- A wheel's steering drive stands off the end of a robot's frame. This bracket ties the drive's inner side to the frame; heavier mounts take the kerb knocks.
- Datum: the upright line where the drive's side plane meets the frame's end plane, at the middle of the drive's screw row.
- Drive: six M3 threads in an upright row, 11 mm apart, 15 mm out from the frame's end plane.
- Frame: a rail from 35 mm below the datum to 5 above. It takes M5 screws at 25 and 5 below, anywhere along its length.
- Steering torque of 44 N m can pull the bracket off the rail with 640 N.
- Leads pass over it, from 35 mm above the datum.
- 2 a year, for outdoor use.

Two planes at right angles and a modest pull: a piece of 25 x 25 x 4 mm angle in 6063-T6 does it, sawn to 68 mm and drilled.

The length covers the drive's six screws, which span 55 mm, with 6.5 mm beyond the last at each end. It stops at 34 mm above the datum, just under the leads. All six M3 threads are used.

The leg on the frame is milled away above the rail's top edge, since there is nothing behind it to bear on. What remains is 39 mm long and has two holes for M5, set 15 mm from the corner so that a screw head clears the other leg.

That leg decides the thickness. The pull of 640 N acts 11 mm from the upright leg and bends 39 x 4 mm of metal: 7,040 / 104 = 68 MPa, which leaves this alloy a fair margin.

The model, in CadQuery:

```python
"""Servo angle."""

import cadquery as cq

FRAME_L = 1080
FRAME_LOW = 305
PROFILE = 40
SLOT_AT = 10
LOWER = FRAME_LOW + PROFILE / 2
CLEAR = {2: 2.4, 2.5: 2.9, 3: 3.4, 4: 4.5, 5: 5.5, 6: 6.6, 8: 9}
SERVO = 54
BACK_PLATE = (90, 8)
STEER_Y = (FRAME_L + SERVO) / 2 + BACK_PLATE[1]
SERVO_HOLE_Y, SERVO_MID = 20, 340
SERVO_HOLES = [11 * k - 27.5 for k in range(6)]
SERVO_PLATE = (40, 68)
SERVO_ANGLE, SERVO_ANGLE_T, SERVO_ANGLE_HOLE, SERVO_ANGLE_ROWS = 25, 4, 15, (LOWER - SLOT_AT, LOWER + SLOT_AT)

SERVO_ROW = STEER_Y - SERVO_HOLE_Y
SERVO_ANGLE_STEP = FRAME_LOW + PROFILE - SERVO_MID  # its flange ends level with the rail


def angle_section(w, h, t):
    return cq.Workplane("XY").polyline([(0, 0), (w, 0), (w, t), (t, t), (t, h), (0, h)]).close()


step = (
    cq.Workplane("XY")
    .box(SERVO_ANGLE - SERVO_ANGLE_T, SERVO_ANGLE_T, SERVO_PLATE[1] - SERVO_ANGLE_STEP, centered=False)
    .translate((SERVO_ANGLE_T, 0, SERVO_ANGLE_STEP))
)
servo_holes = (
    cq.Workplane("YZ")
    .pushPoints([(SERVO_ROW - FRAME_L / 2, z) for z in SERVO_HOLES])
    .circle(CLEAR[3] / 2)
    .extrude(SERVO_ANGLE_T)
)
rail_holes = (
    cq.Workplane("XZ")
    .pushPoints([(SERVO_ANGLE_HOLE, z - SERVO_MID) for z in SERVO_ANGLE_ROWS])
    .circle(CLEAR[5] / 2)
    .extrude(-SERVO_ANGLE_T)
)

angle = (
    angle_section(SERVO_ANGLE, SERVO_ANGLE, SERVO_ANGLE_T)
    .extrude(SERVO_PLATE[1] / 2, both=True)
    .cut(step)
    .cut(servo_holes)
    .cut(rail_holes)
)

result = angle
```
